A cart's lift-out front gate needs a vertical track on the inner face of each side panel, and the same piece stops the floor when the cart folds. The gate's side flange is 1.5 mm thick and runs 2 mm off the panel. It ends 22 mm behind the panel's front edge and spans 37 to 279 mm above the deck. The panel's own rim stops the gate from moving forward. In folding, the floor half swings up beside the panel and must stop with its face 6 mm from it. The panel ends 278 mm above the deck, and a pressed bead begins 55 mm behind its front edge. Loads are light, but there is salt water and grit. We need 6,000 a year.

The track has the same section all the way up, so it is sawn from a 6063-T6 extrusion, drilled and anodised against salt.

A 2.5 mm foot lies on the panel. From it rises a 3.5 mm post, which stops the gate from moving back, and a lip reaches 12 mm forward over the gate's flange. The slot under the lip is 4 mm deep. The flange's far face is 2 + 1.5 = 3.5 mm from the panel, so 0.5 mm is left for sliding.

The lip's top is 6 mm from the panel, exactly where the folded floor has to stop, so no separate buffer is needed. At 260 mm long, the guide fits between deck and panel top. The foot is 21 mm wide with its post and stays clear of the bead. Two 5.2 mm rivet holes, 236 mm apart, hold it near its ends.

CAD program (CadQuery, mm):

```python
"""Gate guide.

The foot lies on the panel at z = 0, the length runs along y, and the lip points toward -x, the panel's front edge.
The rivets' line, x = 0, is 34 mm behind that edge. GUIDE_Z and GUIDE_RIVET_Z are heights above the ground; the deck is at 272.
"""

import cadquery as cq

RIVET_HOLE = 5.2
TOP_RIVET_Z = 533
KNUCKLE = 6
GUIDE_Z, GUIDE_RIVET_Z = (285, 545), (297, TOP_RIVET_Z)
GUIDE_LIP, GUIDE_POST, GUIDE_FOOT, GUIDE_SLOT, GUIDE_T = 23, 11, 10, 4, 2.5


def guide_section():
    """A foot on the side panel and a lip over the gate's flange; the folded floor stops on the lip."""
    post = 3.5 - GUIDE_POST
    return (
        cq.Sketch()
        .polygon([
            (GUIDE_FOOT, 0),
            (GUIDE_FOOT, GUIDE_T),
            (post, GUIDE_T),
            (post, KNUCKLE),
            (-GUIDE_LIP, KNUCKLE),
            (-GUIDE_LIP, GUIDE_SLOT),
            (-GUIDE_POST, GUIDE_SLOT),
            (-GUIDE_POST, 0),
            (GUIDE_FOOT, 0),
        ])
        .vertices()
        .fillet(0.6)
    )


guide = (
    cq.Workplane("XZ")
    .placeSketch(guide_section())
    .extrude((GUIDE_Z[1] - GUIDE_Z[0]) / 2, both=True)
    .copyWorkplane(cq.Workplane("XY", origin=(0, 0, KNUCKLE)))
    .pushPoints([(0, z - sum(GUIDE_Z) / 2) for z in GUIDE_RIVET_Z])
    .hole(RIVET_HOLE)
)

result = guide
```
